At the base joint of a robot arm, a visible white band covers the seam between a fixed shell and a turning one. Both shells are 82 mm across outside. Measured from the fixed shell's end at z = 0, that shell has a step 78 mm across from z = -4.5 mm to 0, and below it, from z = -9.5 to -4.5 mm, a rubber ring 82.4 mm across. The turning shell has the same step from z = 0.5 to 5 mm, followed by a rubber ring 82.4 mm across.

The band stays with the fixed shell, must never rub on the turning one at up to 180°/s, and should look flush. It carries no load. It is used indoors, and 1,000 are needed a year.

Since it carries nothing, appearance and clearance rule. I mould it in white ABS, so a scratch shows no other colour, and bond it to the fixed step.

The bore has two diameters. Over the fixed step it starts at 78.1 mm, which leaves 0.05 mm a side for adhesive. From z = 0 it opens to 78.7 mm and widens to 78.94 mm, so the turning step has at least 0.35 mm of air a side. The band ends at z = 4.7 mm, 0.3 mm short of the turning rubber ring.

Outside it is 82 mm at the bonded end and 81.7 mm at the other. That is about 1° of draft, too little to see against the shells. The bore's two lengths are tapered as well, to free the core. The wall runs from 1.95 mm where it is bonded to about 1.4 mm at the free end.

CAD program (FreeCAD, mm):

```python
"""White band 70."""

import FreeCAD as App
import Part
from FreeCAD import Vector

SEAM = 0.5
LAP_DEPTH = 2  # the step that runs under a white band or the next shell's lip

shell = 41
lap = 4.5


def band_outline(shell, lap):
    """Bonded on the fixed shell's lap; it stands clear of the turning one."""
    inner, end = shell - LAP_DEPTH + 0.05, lap + SEAM - 0.3
    return [(inner, -lap), (shell, -lap), (shell - 0.15, end), (inner + 0.42, end), (inner + 0.3, 0), (inner + 0.1, 0)]


outline = band_outline(shell, lap)

points = [Vector(r, 0, z) for r, z in outline]
profile = Part.Face(Part.makePolygon(points + points[:1]))

result = profile.revolve(Vector(0, 0, 0), Vector(0, 0, 1), 360)
Part.show(result)
```
